Children mustn't get at the screw in a toy arm's elbow. Design the cover that closes it for good.

The elbow is an ABS moulding with a round seat, 11 mm across and 2.2 mm deep. The seat's floor is the datum. Inside it is a hole of 9.65 mm, in which a screw head 4.2 mm across stands 0.63 mm above the floor. The screw stays still while the elbow turns round it, so nothing may touch it.

The cover should end flush with the arm. It has to stay on in a pull of 90 N, whether the elbow faces up or down. There are two in each toy, 100,000 a year.

A snap fit in a seat 2.2 mm deep could be prised out, so the cap is a plain disc cemented in. ABS bonds well to the ABS arm, and moulding suits the number.

The disc is 10.9 mm across, which leaves 0.1 mm for the cement, and 2.2 mm high, to end flush. About 57 mm² of its rim is bonded. A pull of 90 N then gives 90/57 = 1.6 MPa in the joint, to be confirmed by test.

A hollow 7.8 mm wide and 1.1 deep clears the screw head by about 0.47 mm and leaves a 1.1 mm top. The outer edge has a 0.3 mm chamfer.

A flat 0.45 mm deep on the rim takes the gate, so its stub stays clear of the seat. The flat still overlaps the hole's edge by almost 0.2 mm.

The model, in CadQuery:

```python
"""Elbow cap. Cemented in for good, so that a child can't get at the screw."""

import math
import cadquery as cq

FINE_DRAFT = 0.75  # bosses and bores
PLAY = 0.1  # on the diameter, for the cement
CAP_D = 11
CAP_T, CAP_H, CAP_ROOM = 1.1, 2.2, 7.8
CAP_FLAT = 0.45  # the gate's stub stands on it, clear of the seat


def lean(height, draft=FINE_DRAFT):
    return abs(height) * math.tan(math.radians(draft))


def taper(d, height):
    """A round hole up from z = 0, d across at its tip and wider at its root."""
    return cq.Workplane(obj=cq.Solid.makeCone(d / 2 + lean(height), d / 2, height))


flat = (
    cq.Workplane("XY")
    .box(CAP_D, 2 * CAP_D, CAP_H, centered=(False, True, False))
    .translate(((CAP_D - PLAY) / 2 - CAP_FLAT, 0, 0))
)

cap = (
    cq.Workplane("XY")
    .circle((CAP_D - PLAY) / 2)
    .extrude(CAP_H)
    .faces(">Z")
    .edges()
    .chamfer(0.3)
    .cut(flat)
    .cut(taper(CAP_ROOM, CAP_H - CAP_T))
)

result = cap
```
